We need the shaft that leads an actuator's motion out into the sea, to a fin or a door arm. There are 18 to make a year.

All z are from the reducer's seat, outward. The reducer's output face is at z = 25, with a 49 pilot bore, 2 deep, and twelve M5 threads at radius 36. Inside that bore the reducer's input tube, 44 across, reaches to z = 26 and turns a hundred times as fast, so the shaft must stay clear of it. Screw heads there must stay below z = 44. A ball bearing with a 35 bore sits at z = 45 to 59. A lip seal and a face seal, both for a 32 shaft, run from z = 66 to 98. The fin has a pocket 19.2 x 40 that starts near z = 145 and ends at 208.5, and M6 cross screws at z = 170 and 192. A thin rod of 7.95, which turns the encoder's magnet, has to be fixed in the inner end, up to z = 42, with its shoulder at z = 27.5.

Rated torque is 137 N m, and the actuator can peak at 333 N m. The fin pushes across its flat side with up to 540 N at z = 292. Inside is oil, outside seawater.

One end runs in seawater under seals, and the peak torque is too much for 316, so the shaft is duplex stainless steel 1.4462, turned from bar. A flange 86 mm across and 10 mm thick takes twelve M5 screws, and a 48.95 mm spigot centres it in the reducer.

The bearing's journal is ground to 35.01 mm. Beyond it the seals' track drops to 32 mm, also ground, so the bearing slides over it without marking it. The outer end is 28 mm, with two flats 19 mm apart from z = 130. They carry the torque into the pocket, and two M6 threads across them hold the fin on.

The flats' start is the weakest place. The fin bends it with 540 × 162 = 87 N m. On a section modulus of about 1,400 mm³ that is 62 MPa. Rated torque adds about 65 MPa of shear, which makes some 130 MPa together. At the peak of 333 N m the shear rises to about 158 MPa and the two together to some 280. A shaft of 316, which yields at about 205, would twist for good. The duplex yields at 450 MPa or more, 1.6 times what the peak asks. The flats run out in a 7 mm radius to keep the notch mild.

A blind 8 mm bore from the inner end takes the encoder's rod.

The model, in CadQuery:

```python
"""Output shaft, of duplex stainless steel 1.4462: 316 would yield at the actuator's peak torque."""

import cadquery as cq

WAVE_OUT = 25
WAVE_OUT_R = 36
OUT_BEARING_Z = 45
OUT_TRACK = 32
TANG_D, TANG_T, TANG_FROM, TANG_TO, TANG_ROOT, TANG_SCREWS = 28, 19, 130, 208, 7, (170, 192)
ROD_TOP = 42
CLEAR = {3: 3.4, 4: 4.5, 5: 5.5, 6: 6.6, 8: 9, 10: 11, 12: 13.5, 16: 17.5}


def chamfered(corners):
    """(diameter, z, chamfer) corners as (r, z) points."""
    points, out = [cq.Vector(c[0] / 2, c[1]) for c in corners], []
    for k, (p, c) in enumerate(zip(points, corners)):
        out += [p + (points[(k + s) % len(points)] - p).normalized() * c[2] for s in (-1, 1)] if len(c) > 2 else [p]
    return [(p.x, p.y) for p in out]


OUT_JOURNAL = 35.01  # ground to k5
OUTPUT_SHAFT = [(0, ROD_TOP + 3), (8, ROD_TOP + 3), (8, 27.5), (46, 27.5), (46, 23.3), (48.95, 23.3, 0.3), (48.95, WAVE_OUT), (86, WAVE_OUT, 0.5), (86, WAVE_OUT + 10, 0.5), (42, WAVE_OUT + 10), (42, OUT_BEARING_Z),
                (OUT_JOURNAL, OUT_BEARING_Z), (OUT_JOURNAL, OUT_BEARING_Z + 15), (OUT_TRACK, OUT_BEARING_Z + 18), (OUT_TRACK, 102), (TANG_D, 108), (TANG_D, TANG_TO, 1), (0, TANG_TO)]

shaft = cq.Workplane("XZ").polyline(chamfered(OUTPUT_SHAFT)).close().revolve(360, (0, 0, 0), (0, 1, 0))

tang_flats = (
    cq.Workplane("XZ")
    .pushPoints([(s * (TANG_T / 2 + 10), TANG_FROM + TANG_TO / 2) for s in (-1, 1)])
    .rect(20, TANG_TO)
    .extrude(TANG_D, both=True)
    .edges("|Y")
    .fillet(TANG_ROOT)
)
output_screws = (
    cq.Workplane("XY", origin=(0, 0, WAVE_OUT))
    .polarArray(WAVE_OUT_R, 0, 360, 12)
    .circle(CLEAR[5] / 2)
    .extrude(10)
)
tang_threads = (
    cq.Workplane("YZ")
    .pushPoints([(0, z) for z in TANG_SCREWS])
    .circle(6 / 2)
    .extrude(TANG_T, both=True)
)

result = shaft.cut(tang_flats).cut(output_screws).cut(tang_threads)
```
